Four small motors in a toy aircraft each drive a propeller through one pair of gears. This part is the small gear on the motor's shaft. Datum: the free end of the shaft, counting toward the motor.

- Shaft: 1 mm, knurled to 1.06 mm over its last 2.6 mm. The pod's floor lies 1.25 mm beyond its end.
- Mating wheel: acetal, 79 teeth, module 0.3, 20° pressure angle, profile shift -0.3. Its teeth lie from -0.2 to 1.8 mm, with the axes 13.65 mm apart.
- Ratio: 6.58 to 1.
- The motor goes in last, with this gear already on it. The gear passes a 5 mm hole and enters the wheel endways, unseen.
- Torque 1.2 mN·m at 34,000 rpm; up to 50,000 rpm without load.
- No added lubricant; room air to damp garden air.
- 400,000 a year are needed.

The ratio gives 79/6.58 = 12 teeth. So few would be undercut at the root, and a profile shift of (17 - 12)/17 = 0.29 avoids it. I use +0.3, which also cancels the wheel's -0.3 and keeps the 13.65 mm centres.

The force on the teeth is only 1.2 mN·m/1.8 mm = 0.7 N, so plastic is strong enough. PA6 runs dry against acetal better than acetal on itself, and it is moulded complete with its bore.

The outside is 4.3 mm, which passes the 5 mm hole. The first teeth edges are cut to a cone over about half a millimetre, so they find the wheel's gaps as the motor is pushed in. The gear is 3.4 mm long, so full teeth still cover the wheel's whole width.

The bore is 0.97 mm, for a press of 0.09 mm on the knurl. It is blind, with a 0.8 mm floor that meets the shaft's end and sets the gear's place without a gauge.

CAD program (FreeCAD, mm):

```python
"""Pinion. Its closed end lies on z = 0 and z rises toward the motor; the free end of the shaft, the brief's datum, is at z = 0.8."""

import FreeCAD as App
import Part
from FreeCAD import Vector
from math import acos, cos, degrees, pi, radians, sin, tan

MODULE = 0.3
PINION_TEETH = 12
SHIFT = 0.3
DEDENDUM = 1.4
BACKLASH = 0.1
MOTOR_KNURL = 1.06
PINION_W = 3.4
PINION_LEAD = 0.6
BORE_FLOOR = 0.8  # the gear is pressed on until the shaft's end meets it
GRIP = 0.09  # interference in plastic; what is pressed in is also knurled or captive


def polar(r, angle):
    return Vector(r * cos(radians(angle)), r * sin(radians(angle)), 0)


def teeth(count, shift, addendum=1.0):
    """The outline of a 20 degree involute gear, with a tooth on +x."""
    pressure = radians(20)
    pitch = MODULE * count / 2
    base, tip, root = pitch * cos(pressure), pitch + MODULE * (addendum + shift), pitch - MODULE * (DEDENDUM - shift)
    involute = lambda a: tan(a) - a
    half = (MODULE * (pi / 2 + 2 * shift * tan(pressure)) - BACKLASH / 2) / (2 * pitch) + involute(pressure)
    flank = lambda r: degrees(half - involute(acos(min(base / r, 1))))
    start = max(base, root)
    middle = (start + tip) / 2
    edges = []
    for k in range(count):
        at = 360 * k / count
        if root < start:
            edges.append(Part.makeLine(polar(root, at - flank(start)), polar(start, at - flank(start))))
        edges.append(Part.Arc(*(polar(r, at - flank(r)) for r in (start, middle, tip))).toShape())
        edges.append(Part.makeLine(polar(tip, at - flank(tip)), polar(tip, at + flank(tip))))
        edges.append(Part.Arc(*(polar(r, at + flank(r)) for r in (tip, middle, start))).toShape())
        if root < start:
            edges.append(Part.makeLine(polar(start, at + flank(start)), polar(root, at + flank(start))))
        edges.append(Part.makeLine(polar(root, at + flank(start)), polar(root, at + 360 / count - flank(start))))
    return Part.Face(Part.Wire(edges))


r = (MOTOR_KNURL - GRIP) / 2
pinion = teeth(PINION_TEETH, SHIFT, 0.85).extrude(Vector(0, 0, PINION_W))

root = MODULE * (PINION_TEETH / 2 - DEDENDUM + SHIFT)
lead = Part.makeCone(root - 0.1, root + 0.9, PINION_LEAD)
lead = lead.fuse(Part.makeCylinder(root + 0.9, PINION_W - PINION_LEAD, Vector(0, 0, PINION_LEAD))).removeSplitter()
pinion = pinion.common(lead)  # the teeth are pointed, to slide into mesh

bore = Part.makeCylinder(r, PINION_W - 0.3 - BORE_FLOOR, Vector(0, 0, BORE_FLOOR))
bore = bore.fuse(Part.makeCone(r, r + 0.15, 0.3, Vector(0, 0, PINION_W - 0.3))).removeSplitter()
pinion = pinion.cut(bore)

result = pinion.removeSplitter()
Part.show(result)
```
